The moving end of a cable chain needs a seat behind a plotter's upright column. Datum: the column's centreline on its flat back, at the height of two M3 threads that lie 2 and 14 mm to the right. The chain's end bracket stands on a level face 14.5 mm higher. Its foot covers 6 to 17 mm to the right and 66 to 94 mm behind, with M3 screws from above at 11 right, 73.5 and 86.5 behind. The chain leaves to the right from a pin 25 mm from the centreline, and at the end of travel its last link dips by up to 15° just past that pin. Chain and cables load the seat with about 10 N. 25 a year.

The seat is an angle of 3 mm 5052 sheet, cut by laser and folded; this alloy takes the 3 mm inside radius without cracking. One leg, 19.5 mm high, lies on the column's back with two 3.4 mm holes. The other reaches 96 mm to the rear, under the whole foot of the bracket.

The dipping link limits the width to 27 mm: the right edge ends 2 mm short of the last pin, so the link can swing down past it. At 10 N, 77 mm from the fold, the sheet bends 0.4 mm and sees about 20 MPa. The bracket's two M3 screws go into threads in the sheet, six turns at 3 mm, so no nuts are needed underneath.

The part in CadQuery (millimetres):

```python
"""X chain shelf. Its origin lies on the column's back, 23 mm right of the datum and 14.5 mm above it; x runs to the rear, y to the left."""

import cadquery as cq

CLEARANCE = {2: 2.4, 2.5: 2.9, 3: 3.4, 4: 4.5, 5: 5.5, 6: 6.6}
SHELF_T = 3
X_SHELF = dict(x=(428, 455), back=335, foot=280, screws=(434, 446), screw_z=285)
X_CHAIN = dict(high=19, radius=48, end=225, origin=(232, 319, 213.5))
CHAIN_LIFT = 0.5
MOVING_END, END_SCREW_IN, END_SCREW_Y = 19, 5, 6.5
COLUMN_Y = 239


def chain_end_holes(chain):
    """Where the screws of an end bracket meet what it stands on."""
    x0, y0, z0 = chain["origin"]
    x = chain["end"] - MOVING_END + END_SCREW_IN
    z = 2 * chain["radius"] - chain["high"] / 2 - CHAIN_LIFT
    return [(x0 + x, y0 + y, z0 + z) for y in (-END_SCREW_Y, END_SCREW_Y)]


def shelf(width, reach, drop):
    """An angle of sheet: its top lies at z = 0 and reaches to +x, its leg hangs at x = 0."""
    return (
        cq.Workplane("XZ")
        .polyline([(0, -drop), (SHELF_T, -drop), (SHELF_T, -SHELF_T), (reach, -SHELF_T), (reach, 0), (0, 0)])
        .close()
        .extrude(-width)
        .edges(cq.selectors.NearestToPointSelector((0, width / 2, 0)))
        .fillet(2 * SHELF_T)
        .edges(cq.selectors.NearestToPointSelector((SHELF_T, width / 2, -SHELF_T)))
        .fillet(SHELF_T)
    )


left = X_SHELF["x"][1]
chain_holes = chain_end_holes(X_CHAIN)
top = chain_holes[0][2]

angle = shelf(left - X_SHELF["x"][0], X_SHELF["back"] - COLUMN_Y, top - X_SHELF["foot"])

chain_drills = (
    cq.Workplane("XY")
    .pushPoints([(y - COLUMN_Y, left - x) for x, y, z in chain_holes])
    .circle(3 / 2)
    .extrude(-SHELF_T)
)
screw_drills = (
    cq.Workplane("YZ")
    .pushPoints([(left - x, X_SHELF["screw_z"] - top) for x in X_SHELF["screws"]])
    .circle(CLEARANCE[3] / 2)
    .extrude(SHELF_T)
)

result = angle.cut(chain_drills).cut(screw_drills)
```
